Design the upper plate of a walking robot's foot. It ties two uprights, which carry the ankle, to the ribs below. Datum: its top face, under the ankle axis; x across, y rearward, in mm. All mating plates are 2 thick, and their tabs end flush with a 2 mm plate. All but the rear upright are cemented in.

- Front upright: y −14.85 to −12.85; tabs at x ±(3.5 to 7.5).
- Rear upright: y 20.35 to 22.35; same tabs, standing on the plate out to x ±15. One M2 screw at (0, 21.35) holds it.
- Toe ribs centred on x ±10.5: tabs y −7 to −1. Each also has a prong that rises past the plate in front of y −17.5.
- Cross rib centred on y 6: tabs x ±(3 to 7.5). Its ends rise past the plate outside x ±18.4.
- Heel rib on x 0, above the plate: tab y 30 to 36.

At assembly the foot comes up from below, 2.5 forward of its place, and slides back on the rear upright's tabs. The foot bears 4 N; a stalled ankle drive twists the rear upright with 0.22 N m. 400 a year, no tooling.

Everything that meets this plate is a tab or a screw, so it is a flat sheet with slots: 2 mm acrylic, laser-cut without tooling.

The rear upright's slots are 4.7 mm long for a 2 mm plate. That is the 2.5 mm of slide plus 0.2 mm of play, and it lets the finished foot move forward off the ankle and drop away. The other tab slots have only the 0.2 mm.

The stalled drive tips the rear upright about its edge at x = 15, so its screw pulls 0.22 / 0.015 = 15 N. The toe ribs stand 10.5 mm to each side of that screw and stop the plate from bending far.

The toe prongs enter through slots that are open at the front edge, y −20.5, so the plate can be lowered straight onto the ribs. The outline is 37 mm wide and 59.5 mm long. It narrows towards the heel and keeps 2.9 mm behind the heel rib's slot.

The part in OpenSCAD (millimetres):

```openscad
// Foot plate. Its underside is at z = 0; the brief's datum, the top face, is at z = 2.

$fn = 96;

SHEET = 2;
PLAY = 0.2;  // of a tab in its slot; the laser's kerf offset sets it
CORNER = 0.6;  // outer corners of all plates
M2_CLEAR = 2.2;
END_PLAY = 0.1;
BUSH_FLANGE = 0.3;
PIVOT_GAP = BUSH_FLANGE + END_PLAY / 2;  // between two plates that swing on a bush
SERVO_FOOT = 16;
SPLINE_TOP = 14;
HORN_SEAT = SPLINE_TOP + PIVOT_GAP;  // from under the ears to the outer face of the driven plate
MOUNT_Y = 8;  // face that carries the roll servo's ears
SERVO_GAP = 0.5;  // under the roll servo's case
PIVOT_PLATE_Y = MOUNT_Y - SERVO_FOOT - SERVO_GAP;  // its rear face
FRONT_PLATE_Y = PIVOT_PLATE_Y - 2 * SHEET - PIVOT_GAP;  // rear face of the front upright
REAR_PLATE_Y = MOUNT_Y + HORN_SEAT;  // rear face of the rear upright
TOE_X = 10.5;
SPUR_Y = 6;
FOOT_TABS = [3.5, 7.5];  // of both uprights, to each side
FOOT_SLIDE = 2.5;  // the foot slides back on the rear upright's tabs until the front upright is on its pivot bush
TOE_TOP_TAB = [-7, -1];
SPUR_TOP_TAB = [3, 7.5];
HEEL_RIB_TAB = [30, 36];
TOE_PRONG_Y = -17.5;
FOOT_PLATE = [[14, -20.5], [16, -18.5], [18.5, -4], [17.5, 0], [17.5, 23], [6, 39]];

// A contour that is symmetric about x = 0, from its right half.
function both_sides(half) = concat(
    half,
    [for (i = [len(half) - 1 : -1 : 0]) [-half[i][0], half[i][1]]]
);

// The span that a plate's thickness takes.
function layer(start) = [start, start + SHEET];

// A plate's contour, its outer corners eased.
module contour(points, radius = CORNER) {
    offset(r = radius) offset(delta = -radius) polygon(points);
}

// The opening for a tab of these sizes.
module slot(xs, ys) {
    translate([xs[0] + xs[1], ys[0] + ys[1]] / 2)
        square([xs[1] - xs[0] + PLAY, ys[1] - ys[0] + PLAY], center = true);
}

linear_extrude(SHEET)
    difference() {
        contour(both_sides(FOOT_PLATE));
        for (s = [0, 1]) mirror([s, 0]) {
            slot(FOOT_TABS, layer(FRONT_PLATE_Y - SHEET));
            slot(FOOT_TABS, [REAR_PLATE_Y - SHEET, REAR_PLATE_Y + FOOT_SLIDE]);
            slot(layer(TOE_X - SHEET / 2), TOE_TOP_TAB);
            slot(layer(TOE_X - SHEET / 2), [FOOT_PLATE[0][1], TOE_PRONG_Y]);
            slot(SPUR_TOP_TAB, layer(SPUR_Y - SHEET / 2));
        }
        slot(layer(-SHEET / 2), HEEL_RIB_TAB);
        translate([0, REAR_PLATE_Y - SHEET / 2]) circle(d = M2_CLEAR);
    }
```
